Needed: 2,000 finger dials a year, to set the motor speed on top of a mains power tool.

Heights are from the cover's outer face at the dial's front edge, in mm.
- The cover is 2.8 thick, with a 4.6 hole for the dial. It is arched: round the dial's rim it lies about 0.5 lower at the back and 1.9 lower at either side.
- A round pip stands on the cover, 26 ahead of the dial's axis.
- Below it a potentiometer on a circuit board has a hollow rotor, 4.0 across with a flat 1.2 from the axis, from 4.0 to 8.6 down.
- A push-on ring for a 4 mm shaft can be fitted under the cover.
- It turns through 270° under one finger, often gloved, and shows its setting.
- The board is at mains voltage; nothing conductive may reach the outside.
- A push on the dial must not land on the potentiometer.

One insulating moulding does the whole job, but for the push-on ring that holds it in, so the stem is part of the dial, in flame-retardant PA6-GF30. The disc is 26 mm across and 2.6 mm thick. The middle is relieved by 0.6 mm, so that only the outer rim can touch the cover and the dial turns easily. But the rim is flat and the cover arched: as drawn, the rim touches at the front alone and hangs about 1.9 mm clear at either side. A push there tips the dial, and the stem levers on the potentiometer. Before the dial is made, the cover must get a raised ring with a flat top, 22 to 27 mm across, level with its face at the dial's front edge. Then a finger's push goes into the cover.

The stem is 4.08 mm thick, a light press in the 4.0 mm rotor, and passes the cover's hole with about 0.2 mm a side. It ends 8.5 mm down, just short of the rotor's lower end. A flat 1.2 mm from the axis turns the rotor, and the tapered tip finds the bore blind.

The press in the rotor must not be all that holds the dial: pulled off, it would bare a 4.6 mm hole over live parts. So the push-on ring goes onto the stem under the cover before the board is fitted, with the flat between two of its teeth. It is steel, but stays inside.

A bar 18 mm long and 1.4 mm high gives the finger a hold. Seven moulded ticks span the 270°. They are all alike, and so are the bar's two ends, so as drawn the setting cannot be read at a glance. Before the dial is made, the ticks must get sunk figures from 1 to 7 beside them, 2 mm high, to be read against the cover's pip. The mould parts under the rim, with the stem in the core half, so no slide is needed.

CAD program (CadQuery, mm):

```python
"""Speed dial."""

import cadquery as cq

ROOT_R = 0.6
DIAL_D = 26
DIAL_SWING = 135
DIAL_STEM_D = 4.08


def rims(body, *diameters):
    """The circular edges of a body that have the given diameters."""
    return body.edges("%CIRCLE").filter(lambda e: any(abs(2 * e.radius() - d) < 1e-3 for d in diameters))


def ticks(swing, count, middle=90):
    """Angles of a scale's ticks."""
    return [middle - swing + 2 * swing * k / (count - 1) for k in range(count)]


def moulded_tick(z, radii, width=0.8):
    """Round-bottomed radial tick along x, for a face at height z."""
    r = 0.4 * width
    return (
        cq.Workplane("XZ", origin=(0, 0, z + 0.05))
        .moveTo(radii[0], 0)
        .lineTo(radii[0], width / 2 - r)
        .tangentArcPoint((r, r))
        .lineTo(radii[1], width / 2)
        .lineTo(radii[1], 0)
        .close()
        .revolve(360, (0, 0, 0), (1, 0, 0))
    )


top = 2.6
profile = [
    (0, -8.5),
    (DIAL_STEM_D / 2 - 0.25, -8.5),
    (DIAL_STEM_D / 2, -7),
    (DIAL_STEM_D / 2, -4),
    (DIAL_STEM_D / 2 + 0.1, 0.6),
    (DIAL_D / 2 - 2.5, 0.6),
    (DIAL_D / 2 - 1.9, 0),
    (DIAL_D / 2, 0),
    (DIAL_D / 2 - 0.2, top),
    (0, top),
]
dial = cq.Workplane("XZ").polyline(profile).close().revolve(360, (0, 0, 0), (0, 1, 0))
dial = rims(dial, DIAL_D - 5, DIAL_D - 0.4).fillet(1)
dial = rims(dial, DIAL_STEM_D + 0.2).fillet(ROOT_R)

# finger bar
bar = cq.Workplane("XY", origin=(0, 0, top)).slot2D(DIAL_D - 8, 4).extrude(1.4, taper=15)
dial = dial.union(bar)
dial = dial.edges(
    cq.selectors.BoxSelector(
        (-DIAL_D / 2 + 3.5, -3, top - 0.3), (DIAL_D / 2 - 3.5, 3, top + 0.3), boundingbox=True
    )
).fillet(ROOT_R)

tick = moulded_tick(top, (DIAL_D / 2 - 3, DIAL_D / 2 + 1))
for angle in ticks(DIAL_SWING, 7, 0):
    dial = dial.cut(tick.rotate((0, 0, 0), (0, 0, 1), angle))

# flat
flat = cq.Workplane("XZ").center(2.6, -6.75).rect(2.8, 6.5).extrude(3, both=True).edges("|Y").fillet(0.5)
dial = dial.cut(flat)

result = dial
```
